Four identical legs carry a bicycle stand, 80,000 a year, each clamped at its inner end between two flat plates by two M6 bolts 18.5 and 49.5 mm from that end, which pull about 5 kN each. An aluminium insert, 29.25 mm high and 68 mm long with a 6.6 mm hole at 34 mm, supports the inner end from within and must neither slide nor roll; a levelling foot screws up from below, 430 mm from the same end, into an M8 rivet nut with an 11 mm body and a grip of 0.5 to 3 mm, and a soft plug with 29.95 mm barbs closes the tip to a depth of 12 mm. The foot pushes up with as much as 285 N, and the leg stands indoors where wet bicycles drip.

A standard 1 1/4 inch steel tube, 31.75 x 1.2 mm, has a 29.35 mm bore, so the insert slides in with 0.1 mm of play and bears before the bolts can crush the wall. In S355 the worst place is the outer bolt hole: 285 N × 380.5 mm on 615 mm³ of net section gives 176 MPa, half the yield.

The tube is sawn to 450 mm. That leaves 20 mm beyond the foot, so the plug ends 2.5 mm short of the rivet nut's body. The bolt holes are 6.6 mm through both walls; the 11 mm hole for the nut goes through the lower wall only.

A dimple 1.2 mm deep, pressed into the top at 34 mm, enters the insert's hole and keeps it from sliding and rolling. It needs no extra fastener. Powder coat protects the outside.

The model, in CadQuery:

```python
"""Leg. A dimple keeps the brace from sliding and rolling."""

import cadquery as cq

M6_CLEAR = 6.6
LEG_D = 31.75
LEG_L = 450
LEG_WALL, LEG_HOLES = 1.2, (18.5, 49.5)
DIMPLE_AT, DIMPLE_R, DIMPLE_H = sum(LEG_HOLES) / 2, 4, 1.2  # staked into the brace's middle hole
FOOT_AT = 430
NUT_BODY_D = 11
LEG_BORE = LEG_D - 2 * LEG_WALL


def leg_tube():
    tube = cq.Workplane("YZ").circle(LEG_D / 2).circle(LEG_BORE / 2).extrude(LEG_L)
    bolt_holes = (
        cq.Workplane("XY")
        .pushPoints([(x, 0) for x in LEG_HOLES])
        .circle(M6_CLEAR / 2)
        .extrude(LEG_D, both=True)
    )
    foot_hole = (
        cq.Workplane("XY", origin=(FOOT_AT, 0, -LEG_D / 2))
        .circle(NUT_BODY_D / 2)
        .extrude(LEG_D / 4)
    )
    return tube.cut(bolt_holes).cut(foot_hole)


punch = cq.Workplane("XY", origin=(DIMPLE_AT, 0, LEG_D / 2 + DIMPLE_R - DIMPLE_H))
dimple = punch.sphere(DIMPLE_R + LEG_WALL).intersect(
    cq.Workplane("YZ").circle(LEG_D / 2 - LEG_WALL / 2).extrude(LEG_L)
)

result = leg_tube().union(dimple).cut(punch.sphere(DIMPLE_R))
```
